Please design the rail that closes each end of a machine's base and ties its deck planks together. A base has two, so we need 120 a year.

Measure from the rail's middle and its top face, which is flush with the deck. The rail is 640 mm long and lies on the cell's frame, 40 mm below the deck's surface. Four planks butt against its inner side. Their ends have M6 threads, 16 mm deep, at 40, 120, 200 and 280 mm either side of the middle, 20 mm below the top. A front rail and a rear sill close off its two ends. Each brings one M8 screw on the rail's centre line, 20 mm below the top, which reaches in 15.5 mm at the front and 17.5 mm at the rear.

The planks bring about 150 N down onto it. Cell builders want to fix guards anywhere along the outer side with M8 hardware.

Guards anywhere along the side call for a continuous groove, so I use a 40 x 40 mm extrusion with an 8 mm groove in every face, sawn to 640 mm, drilled in a jig and anodised. Lying on the frame, it barely notices 150 N.

Eight cross holes at 80 mm pitch meet the planks' threads. Each is 6.6 mm right through, opened to 11 mm through the outer groove's 4.5 mm lips. A 10 mm M6 cap head passes in and bears on the groove's floor, 12.25 mm deep, so nothing stands out and the groove stays usable between the screws. From there an M6 x 40 crosses the remaining 27.75 mm and leaves 12.25 mm in the plank, about two diameters.

The section's central core is 6.8 mm, the tapping size for M8. Both ends are simply tapped 20 mm deep, which takes the longer of the two end screws.

CAD program (build123d, mm):

```python
"""Table side rail, about the middle of its length and section: the top face is z = 20, the outer side y = -20, and the planks butt against y = 20."""

import math
from collections import namedtuple
from build123d import *

Drilling = namedtuple("Drilling", "at along d depth kind through head sink slot", defaults=("drill", True, None, 0, None))
Groove = namedtuple("Groove", "lip deep half")  # half: its corners (across, below the face) from mouth to floor
XP = (1, 0, 0)
YP = (0, 1, 0)
UP = (0, 0, 1)
BOTH = (-1, 1)
PITCH = {3: 0.5, 4: 0.7, 5: 0.8, 6: 1, 8: 1.25}  # ISO 261
CORE = {3: 2.5, 4: 3.3, 5: 4.2, 6: 5, 8: 6.8}
CLEAR = {3: 3.4, 4: 4.5, 5: 5.5, 6: 6.6, 8: 9}  # ISO 273
SLOT_8 = Groove(4.5, 12.25, [(4, 0, 1), (4, 4.5), (10, 4.5), (10, 8), (5.75, 12.25)])  # profile groove 8
PROFILE = 40
HALF = PROFILE / 2
TABLE_Y, TABLE_DEEP = 10, 640
TABLE_FRONT = TABLE_Y - TABLE_DEEP / 2
PLANK_WIDE = 160
PLANK_PORT = 40
PLANK_YS = [TABLE_FRONT + (k + 0.5) * PLANK_WIDE for k in range(4)]
SIDE_RAIL_HOLES = [Drilling((y - TABLE_Y + s * PLANK_PORT, -HALF, 0), YP, d, deep)
                   for d, deep in ((CLEAR[6], PROFILE), (11, SLOT_8.lip)) for y in PLANK_YS for s in BOTH]
SIDE_RAIL_HOLES += [Drilling((s * TABLE_DEEP / 2, 0, 0), (-s, 0, 0), 8, 20, "tap", False) for s in BOTH]


def outline(points):
    """A sketch through corners (x, y) or (x, y, radius)."""
    with BuildSketch() as shape:
        Polygon(*[p[:2] for p in points], align=None)
        for radius in sorted({p[2] for p in points if len(p) > 2}):
            spots = [p[:2] for p in points if p[2:] == (radius,)]
            fillet([v for v in shape.vertices() if any(math.dist((v.X, v.Y), s) < 1e-4 for s in spots)], radius)
    return shape.sketch


def symmetric(half):
    return half + [(-x, *rest) for x, *rest in half[::-1]]


def rod(d, start, end, at=(0, 0, 0), along=UP, mode=Mode.ADD):
    with Locations(Plane(at, z_dir=along).offset((start + end) / 2)):
        Cylinder(d / 2, abs(end - start), mode=mode)


def bore(d, start, end, at=(0, 0, 0), along=UP):
    rod(d, start, end, at, along, Mode.SUBTRACT)


def countersink(d, at, along, deep):
    with Locations(Plane(at, z_dir=along).offset(deep / 2)):
        Cone(d / 2, d / 2 - deep, deep, mode=Mode.SUBTRACT)


def drilled(holes):
    for hole in holes:
        if hole.slot:
            with BuildSketch(Plane(hole.at, x_dir=hole.slot, z_dir=hole.along)) as way:
                SlotCenterToCenter(Vector(hole.slot).length, hole.d)
            extrude(way.sketch, amount=hole.depth, mode=Mode.SUBTRACT)
        else:
            bore(hole.d, 0, hole.depth, hole.at, hole.along)
        if hole.kind == "tap" and not hole.through:
            bore(CORE[hole.d], 0, hole.depth + 3 * PITCH[hole.d], hole.at, hole.along)
        if hole.kind == "ream" and not hole.through:
            bore(round(hole.d - 0.2, 1), 0, hole.depth + 1, hole.at, hole.along)
        if hole.head:
            bore(hole.head[0], 0, hole.head[1], hole.at, hole.along)
        if hole.sink:
            countersink(hole.sink, hole.at, hole.along, (hole.sink - hole.d) / 2)


def groove(form, at, along):
    """Corners of a T-groove in a face that runs along the given way, with the metal on its left."""
    (x, y), (ax, ay) = at, along
    return [(x + a * ax - d * ay, y + a * ay + d * ax, *r) for a, d, *r in symmetric(form.half)[::-1]]


def grooved_box(wide, high, corner, form, across, upright):
    w, h = wide / 2, high / 2
    return outline([(-w, -h, corner), *[p for x in across for p in groove(form, (x, -h), (1, 0))],
                    (w, -h, corner), *[p for y in upright for p in groove(form, (w, y), (0, 1))],
                    (w, h, corner), *[p for x in across for p in groove(form, (-x, h), (-1, 0))],
                    (-w, h, corner), *[p for y in upright for p in groove(form, (-w, -y), (0, -1))]])


def rail_section():
    with BuildSketch() as section:
        add(grooved_box(PROFILE, PROFILE, 3, SLOT_8, (0,), (0,)))
        Circle(CORE[8] / 2, mode=Mode.SUBTRACT)
        with GridLocations(30, 30, 2, 2):
            RectangleRounded(5.6, 5.6, 1, mode=Mode.SUBTRACT)
    return section.sketch


section = rail_section()
length = TABLE_DEEP
holes = SIDE_RAIL_HOLES

with BuildPart() as piece:
    extrude(Plane.YZ.offset(-length / 2) * section, amount=length, dir=XP)
    drilled(holes)

result = piece.part
```
